- Connects two AAA cells in series at one end of a controller's cell bay: the plus of one, the minus of the other.
- Datum: midway between the cells, at the height of their axes, which lie 5.4 mm to each side.
- Bay, at this end wall: 21.8 mm wide, roof 5.5 mm up, cover 5.7 mm down.
- At each side wall a rib, 1.8 mm wide, keeps the plate against the end wall. It begins close to the plate and ends 1.1 mm in front of it, where a cell's shoulder can meet it.
- The cover's tongue, 8 mm wide, slides through the end wall in the middle, from 5.25 to 4.15 mm below the axes.
- On the minus side a coil spring is soldered on, 5 mm inside.
- The plus pip may be as short as IEC LR03 allows.
- Current up to 120 mA; no wire.
- Has to hold by itself while the shell is handled upside down.
- 100,000 a year.

One flat plate across both cells does the job without a wire. It is stamped from 0.4 mm DC01 steel and nickel-plated, so that it takes solder and resists corrosion.

The plate is 21.4 mm wide, 0.2 mm clear of each side wall. A barb on each edge stands out 0.35 mm and bites the wall, which holds the plate when the shell is turned over.

The cover's tongue has to pass, so the lower edge is notched: two legs stand 9 mm apart, 0.5 mm clear on each side, and the notch ends 0.2 mm above the tongue. The legs still reach nearly to the cover.

Two dimples, 0.6 mm high, lie on the cells' axes. One reaches the plus pip, which the ribs could otherwise keep off a flat plate. The other sits inside the spring but places it only roughly: its base is 3.6 mm across, which leaves 0.7 mm all round, so the soldering jig has to centre the spring.

CAD program (CadQuery, mm):

```python
"""Bridge plate."""

import cadquery as cq

TONGUE_W = 8
PAD_FACE_T = 1.5
CELL_Z = 7
CELL_PITCH = 10.8
CELL_BAY = (49.8, 21.8)
CELL_ROOF = 12.5
CONTACT_T = 0.4
DIMPLE_D, DIMPLE_H, BARB = 2.4, 0.6, 0.35  # a dimple reaches the shortest pip that IEC LR03 allows
CELL_DOOR_T = 1.3


def mirrored(half):
    """A whole outline from its right half."""
    return [*half, *[(-x, y) for x, y in reversed(half)]]


CELL_TONGUE_Z = (PAD_FACE_T + 0.25, PAD_FACE_T + 1.35)


def bridge_outline():
    """Joins both cells; its legs stand astride the door's tongue, and a barb on each edge bites the bay's wall."""
    top, notch, low = (z - CELL_Z for z in (CELL_ROOF, CELL_TONGUE_Z[1] + 0.2, CELL_DOOR_T + 0.1))
    gap, wide = TONGUE_W / 2 + 0.5, CELL_BAY[1] / 2 - 0.2
    return mirrored([(gap, notch), (gap, low), (wide, low), (wide, top - 3), (wide + BARB, top - 3), (wide, top - 1.5), (wide, top)])


def dimples(base):
    """An embossed cone with 45 degree walls for each cell, standing on z = base."""
    cone = cq.Solid.makeCone(DIMPLE_D / 2 + DIMPLE_H, DIMPLE_D / 2, DIMPLE_H)
    return (
        cq.Workplane("XY", origin=(0, 0, base))
        .rarray(CELL_PITCH, 1, 2, 1)
        .eachpoint(lambda loc: cone.moved(loc), useLocalCoordinates=True)
    )


def make_bridge_plate():
    plate = cq.Workplane("XY").polyline(bridge_outline()).close().extrude(CONTACT_T)
    plate = plate.edges("|Z").filter(lambda e: e.Center().y < 0).fillet(0.5)  # legs and notch
    plate = plate.edges("|Z and >Y").fillet(0.8)
    return plate.union(dimples(CONTACT_T)).cut(dimples(0))


result = make_bridge_plate()
```
